Two AA cells lie side by side, 14.8 mm apart, with opposite poles at the same end, and this part connects them in series. It is held by one 2.9 mm tapping screw on a pillar midway between the cells. From the screw's axis at the pillar's top, the cells' axes are 15.5 mm down and their ends 6.3 mm away. The only ways down are two slots in the roof of the battery bay, each 8 mm wide and 4.2 mm long, in line with the cells and centred 7.7 mm in front of the screw. Cells are pushed in from below by hand, hundreds of times at most, and must stay pressed with a few newtons; the current is up to 0.3 A in damp outdoor air. At three a product, 60,000 are needed a year.

The part must be spring and conductor in one, so it is phosphor bronze strip, 0.4 mm thick, nickel-plated against damp. At this number a progressive die pays.

A flat foot, 21.8 mm wide with a 3.2 mm hole, lies on the pillar. In front of the screw it forks into two fingers, each 7 mm wide, which leaves 0.5 mm a side in the slots. The fork lets each finger bend alone, so a short cell next to a long one still makes contact.

The fingers bend down at an inside radius of 1.2 mm, three times the thickness, so the strip doesn't crack. With a cell in place they lean 3° toward it and touch it close to its axis, where the poles are; free, they stand 7° further in, which gives the pressure. Below that the last 4.5 mm leans away by 38°, as a lead-in for a cell that comes from below. The contact force is to be measured on first samples.

The part in CadQuery (millimetres):

```python
"""Battery bridge contact, drawn with its cells in place. As made, its fingers stand 7 degrees further in."""

import math
import cadquery as cq

CELL_PITCH = 14.8
CELL_Z = -14.5
CONTACT_T, CONTACT_BEND, CONTACT_Z = 0.4, 1.2, 1
FINGER_W, FINGER_LEAN, FINGER_LEAD, FINGER_TIP = 7, 3, 38, 4.5
FOOT_FRONT, FOOT_BACK, TAG_L, TAG_HOLE = 6.3, 4, 4, 1.5  # from the screw to the cell's end, and the other way
CONTROL_HOLE = 3.2


def contact_corners():
    """The middle of the strip, in y and z: along the foot, down the finger that leans toward the cell, and out to its lead-in."""
    lean, lead, radius = math.radians(FINGER_LEAN), math.radians(FINGER_LEAD), CONTACT_BEND + CONTACT_T / 2
    knee = FOOT_FRONT + CONTACT_T / 2 + radius * (1 - math.cos(lean)) - radius * math.tan((lean + lead) / 2) * math.sin(lean), CELL_Z - CONTACT_Z - 0.3
    return [(knee[0] + (CONTACT_T / 2 - knee[1]) * math.tan(lean), CONTACT_T / 2), knee, (knee[0] + FINGER_TIP * math.sin(lead), knee[1] - FINGER_TIP * math.cos(lead))]


def contact_foot(bridge):
    """Its width, and its length behind the screw. A bridge has two fingers; a terminal has one, and a tag for its wire."""
    return (CELL_PITCH + FINGER_W, FOOT_BACK) if bridge else (FINGER_W, FOOT_BACK + TAG_L)


def strip_side(middle, distance):
    """The sharp corners of one side of the strip, at a distance from its middle."""
    normals = [math.radians(a) for a in (90, -FINGER_LEAN, FINGER_LEAD)]
    side = []
    for (y, z), a, b in zip(middle, normals[:1] + normals, normals + normals[-1:]):
        reach = distance / math.cos((a - b) / 2)
        side.append((y + reach * math.cos((a + b) / 2), z + reach * math.sin((a + b) / 2)))
    return side


def corner_edge(point):
    """Selects the edge across the strip at a corner of its profile."""
    return cq.selectors.NearestToPointSelector((0, *point))


bridge = True

wide, back = contact_foot(bridge)
middle = [(-back, CONTACT_T / 2), *contact_corners()]
outer = strip_side(middle, CONTACT_T / 2)
inner = strip_side(middle, -CONTACT_T / 2)

contact = (
    cq.Workplane("YZ")
    .polyline(outer + inner[::-1])
    .close()
    .extrude(wide / 2, both=True)
    .edges(corner_edge(outer[1]) + corner_edge(inner[2]))
    .fillet(CONTACT_BEND + CONTACT_T)
    .edges(corner_edge(inner[1]) + corner_edge(outer[2]))
    .fillet(CONTACT_BEND)
)

contact = contact.cut(cq.Workplane("XY").circle(CONTROL_HOLE / 2).extrude(25, both=True))
if bridge:
    gap = (
        cq.Workplane("XY")
        .box(CELL_PITCH - FINGER_W, 10, 50)
        .edges("|Z")
        .fillet(1)
        .translate((0, FOOT_BACK + 10 / 2, 0))
    )
    contact = contact.cut(gap)
else:
    contact = contact.cut(
        cq.Workplane("XY").center(0, -back + TAG_L / 2).circle(TAG_HOLE / 2).extrude(25, both=True)
    )

result = contact
```
